Each eye of a toy figure sits in a corner of its face, partly over the edges of three face plates. Datum: the shoulder of the eye's mounting post, with distances forward of it positive.

- The post is a 4.6 mm hexagon with an M3 stud standing 5 mm forward. It is turned in from behind while the eye is held by hand, and no tool can hold a nut from the front.
- Two plates flank the eye, one from 0 to 2 mm and one from 2 to 4 mm. Their edges are 9.2 mm from the stud's axis, below and to one side. A third plate, from 2 to 4 mm, has its edge 12.8 mm above the axis.
- Behind the face a parallel post, 5.3 mm over its corners, stands 18.7 mm from the axis. A strip crosses 20 mm behind the datum.
- Before the face, from 4 mm forward, stand another such post, 18.1 mm from the axis, and a screw head 5.6 mm across, 18.7 mm from it.
- The eye should be white, at least 25 mm across, and hide the plates' edges. No metal may stand out in front.
- Tightening torque is 0.15 N m, about 250 N of clamp.
- 40,000 a year.

A spool solves the corner. Its 18 mm drum passes the plates' edges with 0.2 mm to spare, and a 30 mm front flange covers them, 0.2 mm ahead of the front plates. It clears the post before the face by just over 0.4 mm, and the screw head by more. The rear flange has the same diameter and clears the parallel post by 1 mm. At 17 mm deep, the spool ends well before the strip.

The nut drops into a hexagon in a cup in the front face, which stops it turning while the post is driven in. The cup is deep enough that the stud ends 0.8 mm behind the front. Under the nut is a 1.6 mm floor that seats on the post's shoulder. The clamp force presses it at 250 / 10 = 25 MPa, which ABS bears.

The spool is moulded in white ABS. Two slides form the drum between the flanges, and a core hollows it from behind to walls of about 1.3 mm. Four curved slots surround the cup.

CAD program (CadQuery, mm):

```python
"""Eye spool. Front face on z = 0, with z running backward, so that the post's shoulder lies at z = 5.8; hollow from the back, with a hexagon for its nut at the bottom of the cup."""

from math import cos, radians, sin, tan
import cadquery as cq

HOLE = 3.2
PLATE = 2
DRAFT = 0.6
SLOPE = tan(radians(DRAFT))
LEAD_IN = 0.3
ROOT_R, FIT = 0.5, 0.2  # root fillets, and the play round the nut and between front flange and plates
NUT_AF = 5.5
NUT_H = 2.4
EYE_D, EYE_W, EYE_FLANGE = 30, 17, 1.6
EYE_DRUM, EYE_WALL = 18, 1.3
EYE_SEAT = EYE_FLANGE + FIT + 2 * PLATE
EYE_CUP_D, EYE_CUP_DEEP = 7, EYE_SEAT - EYE_FLANGE - NUT_H
EYE_SLOT_R, EYE_SLOT_W, EYE_SLOT_ARC = 6.8, 1.2, 60


rim, drum, cup = EYE_D / 2, EYE_DRUM / 2, EYE_CUP_D / 2
taper, bore = (rim - drum) * SLOPE, drum - EYE_WALL
section = cq.Workplane("XZ").polyline([
    (cup + EYE_CUP_DEEP * SLOPE, 0), (rim - LEAD_IN, 0), (rim, LEAD_IN), (rim, EYE_FLANGE - taper), (drum, EYE_FLANGE),
    (drum, EYE_W - EYE_FLANGE), (rim, EYE_W - EYE_FLANGE + taper), (rim, EYE_W),
    (bore, EYE_W), (bore - EYE_W * SLOPE, EYE_FLANGE), (cup + EYE_WALL, EYE_FLANGE), (cup + EYE_WALL - LEAD_IN, EYE_SEAT),
    (HOLE / 2, EYE_SEAT), (HOLE / 2, EYE_CUP_DEEP), (cup, EYE_CUP_DEEP)]).close()


def is_root(edge):
    """Whether a ring is the root of the back flange or of the post."""
    return any(abs(edge.radius() - r) < 1e-3 and abs(edge.Center().z - z) < 1e-3
               for r, z in ((drum, EYE_W - EYE_FLANGE), (cup + EYE_WALL, EYE_FLANGE)))


spool = section.revolve(360, (0, 0, 0), (0, 1, 0))
spool = spool.edges("%CIRCLE").filter(is_root).fillet(ROOT_R)

nut = (
    cq.Workplane("XY", origin=(0, 0, EYE_CUP_DEEP))
    .polygon(6, (NUT_AF + FIT) / cos(radians(30)))
    .extrude(NUT_H, taper=DRAFT)
)
spool = spool.cut(nut)

inner, outer = EYE_SLOT_R - EYE_SLOT_W / 2, EYE_SLOT_R + EYE_SLOT_W / 2
c, s = cos(radians(EYE_SLOT_ARC / 2)), sin(radians(EYE_SLOT_ARC / 2))
slot = (
    cq.Workplane("XY")
    .moveTo(outer * c, -outer * s)
    .threePointArc((outer, 0), (outer * c, outer * s))
    .tangentArcPoint((inner * c, inner * s), relative=False)
    .threePointArc((inner, 0), (inner * c, -inner * s))
    .tangentArcPoint((outer * c, -outer * s), relative=False)
    .close()
    .extrude(EYE_FLANGE)
)
for angle in (0, 90, 180, 270):
    spool = spool.cut(slot.rotate((0, 0, 0), (0, 0, 1), angle))

result = spool
```
